A 7 mm sensor cable follows the carriage of a two-stage mast. It runs over the top of the mast beside the lift chains, and this part leads it there.

Requirements, from the axis of the shaft:

- The shaft is steel, 42 mm in diameter, and does not turn. Retaining rings leave 18.6 mm between them for the part.
- The chains bend round the same shaft with their centre line at a radius of 51.5 mm. The cable has to pay out exactly as they do.
- A plate passes 63 mm above the axis.
- A spring keeps the cable at 40 N, so both runs together pull with 80 N. It grips the fixed run below the pulley, 51.5 mm in front of the axis.
- The cable moves at about 60 mm/s past the shaft, in dust, and nobody greases it.
- 300 a year.

The cable pays out like the chains at any radius: the pulley turns freely, and each 1 mm that the shaft rises lifts the carriage 2 mm. But to drop plumb to the spring's grip, the cable's middle must also run at 51.5 mm. That sets the tread: 2 x 51.5 - 7 = 96 mm diameter.

The groove is 9 mm wide for the 7 mm cable. Its rims are 8 mm high, so the cable lies wholly inside, and at 112 mm diameter they pass 7 mm below the plate.

No bearing is needed. On the shaft, 80 N over 42 x 18 mm is about 0.1 MPa, and the bore slides at only 25 mm/s. Acetal runs dry on steel under that, so the whole pulley is acetal with a 42.3 mm bore. Its 18 mm width leaves 0.6 mm of play between the rings.

At 300 a year a mould isn't worth its cost. I turn the pulley from tube and part it off.

The part in FreeCAD (millimetres):

```python
"""Cable pulley."""

import FreeCAD as App
import Part
from FreeCAD import Vector

SHEAVE_D = 88
CHAIN_H = 15
SHAFT_D = 42
CHAIN_R = (SHEAVE_D + CHAIN_H) / 2
PULLEY_W = 18
TRAIL_D = 7


def turned(profile):
    """Revolves (diameter, z) points about z."""
    points = [Vector(d / 2, 0, z) for d, z in profile]
    face = Part.Face(Part.makePolygon(points + points[:1]))
    return face.revolve(Vector(0, 0, 0), Vector(0, 0, 1), 360)


def make_cable_pulley():
    """Leads the carriage's cable beside the chains."""
    z, tread = PULLEY_W / 2, 2 * CHAIN_R - TRAIL_D
    return turned([
        (SHAFT_D + 0.3, -z),
        (tread + 16, -z),
        (tread + 16, -4.5),
        (tread, -4.5),
        (tread, 4.5),
        (tread + 16, 4.5),
        (tread + 16, z),
        (SHAFT_D + 0.3, z),
    ])


result = make_cable_pulley()
Part.show(result)
```
